Halfway up, each outer mast rail must be held to the truck's bulkhead. Design the connecting piece; one shape should serve both sides, 600 a year.

Datum: the bulkhead's rear face, the truck's middle, and the floor. The rail's front face stands 20 behind the bulkhead, and its flange covers 250 to 295 from the middle. The bulkhead has M16 threads at 335 from the middle, 850 and 930 high, reached from behind. A side plate begins at 388.

The inner mast slides up and down within 246 of the middle. This is hand height, so nothing may cross its path and make a shearing edge.

With the full load raised, each side pulls 7 kN away from the bulkhead and 3.4 kN upward.

A bar right across both rails would put an edge in front of the sliding inner mast. Two separate lugs leave that path open, and the bulkhead itself ties the rails together.

The gap is 20 mm, so 20 mm S355 plate fills it without packing. The lug runs from 260 to 370. That laps 35 mm of the rail's flange for the weld, stays 14 clear of the inner mast, and leaves 35 beyond the screws.

The pull acts 40 mm from the rail's edge to the screw line, where the holes leave 124 mm of the 160 mm height: 7 kN × 40 / 8,270 mm³ = 34 MPa. Two 18 mm holes, 80 apart and centred on the height, give the M16 screws some play at assembly. Because they are symmetrical, the laser-cut piece turns over for the other side. Corners have 10 mm radii.

The part in build123d (millimetres):

```python
"""Mast lug. x runs out from the truck's middle, y up from the lug's mid-height, 890 above the floor, and z from the rail's front face to the bulkhead."""

from build123d import *

BULKHEAD_X = 60
MAST_FRONT = 40
TIE_H = 160
TIE_HALF = 370
TIE_BOLT_Y = 335
TIE_BOLT_Z = (40, 120)
MAST_LUG_INNER = 260
TIE_T = BULKHEAD_X - MAST_FRONT

with BuildPart() as lug:
    with BuildSketch():
        with Locations(((MAST_LUG_INNER + TIE_HALF) / 2, 0)):
            RectangleRounded(TIE_HALF - MAST_LUG_INNER, TIE_H, 10)
        with Locations(*[(TIE_BOLT_Y, z - TIE_H / 2) for z in TIE_BOLT_Z]):
            Circle(9, mode=Mode.SUBTRACT)
    extrude(amount=TIE_T)

result = lug.part
```
